Sixteen tapered rollers must be kept evenly apart around a bearing's inner ring, and must stay on it when the outer ring is removed. From the inner ring's back face, their axes meet the bearing's axis at 67.86 mm, at 24.6°; each is 13 mm long, 10.05 mm across at its large end 68.4 mm from that apex, and 8.14 mm at the other, while the outer raceway runs to the same apex at 28.8° and ends at 20.75 mm, which nothing may pass. The rollers go in from inside, then the inner ring, whose small rib is 41.2 mm across at 16.7 mm height, narrows to 40.2 mm at 19 mm and needs an oil passage around it; the part carries only spacing forces, in oil at 100 °C, and 100,000 are needed a year.

With only spacing forces to carry, 1.5 mm DC01 sheet is enough, and it is soft enough to be closed after filling. A disc is drawn to a cone, pierced and trimmed; the windows are then cut and their edges coined.

The wall stands at 25.5°, with its inside about 1.4 mm outside the roller axes. Window edges leaning in at 20° therefore touch the flanks within the sheet. Midway, a window narrows to 8.35 mm against a 9.1 mm roller, so the roller can't fall outward. Play is 0.06 mm at each side and 0.15 mm at each end. The bars are about 1.5 mm wide at their narrowest, one sheet thickness.

A flange turned inward stiffens the small end. Its 43.6 mm opening leaves about 1.6 mm around the small rib for oil. The top, at 20.4 mm, stays 0.35 mm inside the limit, and the wall clears the outer raceway by about 1.2 mm.

The model, in CadQuery:

```python
"""Cage. Closed round the rollers; the windows' ends stand square to them."""

from math import cos, radians, sin, tan
import cadquery as cq

WIDTH = 20.75  # +0.2/0, with the cup seated
CUP_SMALL_D = 51.8  # where the raceway meets the back face
CUP_ANGLE = 28.8
ROLLERS = 16
ROLLER_L = 13
TAPER = 4.2  # half the included angle
REACH = 68.4  # from the apex to the large end
SHEET = 1.5
CAGE_LARGE_D, CAGE_SMALL_D = 65, 49.6
CAGE_RIM_Z, CAGE_TOP_Z = 3.3, 20.4
CAGE_ANGLE = 25.5
FLANGE = 3
BEND_R = 1  # inside
WINDOW_R = 0.3  # in the windows' corners
GUIDE_ANGLE, GUIDE_OUT = 20, 2  # the bars' edges are coined up to so far outside the rollers' axes
SIDE_PLAY, END_PLAY = 0.06, 0.15  # at each side and end of a roller; it lifts 0.85 at most, behind a small rib of 1.5
APEX = WIDTH + CUP_SMALL_D / 2 / tan(radians(CUP_ANGLE))
ROLLER_ANGLE = CUP_ANGLE - TAPER


def ray(angle, along, out=0):
    """Radius and height of a point so far along a ray from the apex, and so far outside it."""
    a = radians(angle)
    return along * sin(a) + out * cos(a), APEX - along * cos(a) + out * sin(a)


def roller_r(z):
    """Radius of a roller, z from its large end."""
    return (REACH - z) * tan(radians(TAPER))


def window_half(z, out):
    """Half the width of a window, so far outside the roller's axis: its edges lean in over the roller."""
    return (roller_r(z) + SIDE_PLAY) / cos(radians(GUIDE_ANGLE)) - min(out, GUIDE_OUT) * tan(radians(GUIDE_ANGLE))


LARGE_END = ray(ROLLER_ANGLE, REACH)
WINDOW_ENDS = -END_PLAY, ROLLER_L + END_PLAY
SEAT = cq.Location((LARGE_END[0], 0, LARGE_END[1]), (0, 1, 0), -ROLLER_ANGLE)  # of a roller


def cage_top(spread=0):
    """Height of the cage; it stands taller while its wall is spread by that angle."""
    return CAGE_RIM_Z + (CAGE_TOP_Z - CAGE_RIM_Z) * cos(radians(CAGE_ANGLE - spread)) / cos(radians(CAGE_ANGLE))


def cage_wall(z, depth=0, spread=0):
    """The point at height z on the cage's conical wall, depth under its outside; the wall is spread about its rim."""
    angle = radians(CAGE_ANGLE - spread)
    rim = CAGE_SMALL_D / 2 + (CAGE_TOP_Z - CAGE_RIM_Z) * tan(radians(CAGE_ANGLE))
    return rim - (z - CAGE_RIM_Z) * tan(angle) - depth / cos(angle), z


def cage_shell(spread=0):
    """The cage without its windows. Until it is closed, its wall is spread so that the rollers pass over the small rib."""
    top = cage_top(spread)
    knee, inner_knee = cage_wall(top, 0, spread), cage_wall(top - SHEET, SHEET, spread)
    hole = knee[0] - FLANGE
    rim = cage_wall(CAGE_RIM_Z, SHEET, spread)
    section = (
        cq.Sketch()
        .polygon([rim, cage_wall(CAGE_RIM_Z, 0, spread), knee,
                  (hole, top), (hole, top - SHEET), inner_knee, rim])
        .vertices(cq.selectors.NearestToPointSelector(knee)).fillet(BEND_R + SHEET)
        .reset()
        .vertices(cq.selectors.NearestToPointSelector(inner_knee)).fillet(BEND_R)
        .reset()
    )
    return (
        cq.Workplane("XZ")
        .placeSketch(section)
        .revolve(360, (0, 0, 0), (0, 1, 0))
        .intersect(cq.Workplane("XY").cylinder(3 * top, CAGE_LARGE_D / 2))  # trimmed rim
    )


def window_outline(out):
    """Section of a window, so far outside the roller's axis."""
    side = [(window_half(z, out), z) for z in WINDOW_ENDS]
    points = side + [(-half, z) for half, z in reversed(side)]
    outline = cq.Sketch().polygon(points + points[:1]).vertices().fillet(WINDOW_R).reset()
    return outline.moved(cq.Location((0, 0, out)))


window = (
    cq.Workplane("YZ")
    .placeSketch(*[window_outline(out) for out in (0, GUIDE_OUT, GUIDE_OUT + SHEET)])
    .loft(ruled=True)
    .val()
    .moved(SEAT)
)
windows = cq.Workplane("XY").polarArray(0, 0, 360, ROLLERS).eachpoint(lambda loc: window.moved(loc))
cage = cage_shell().cut(windows)

result = cage
```
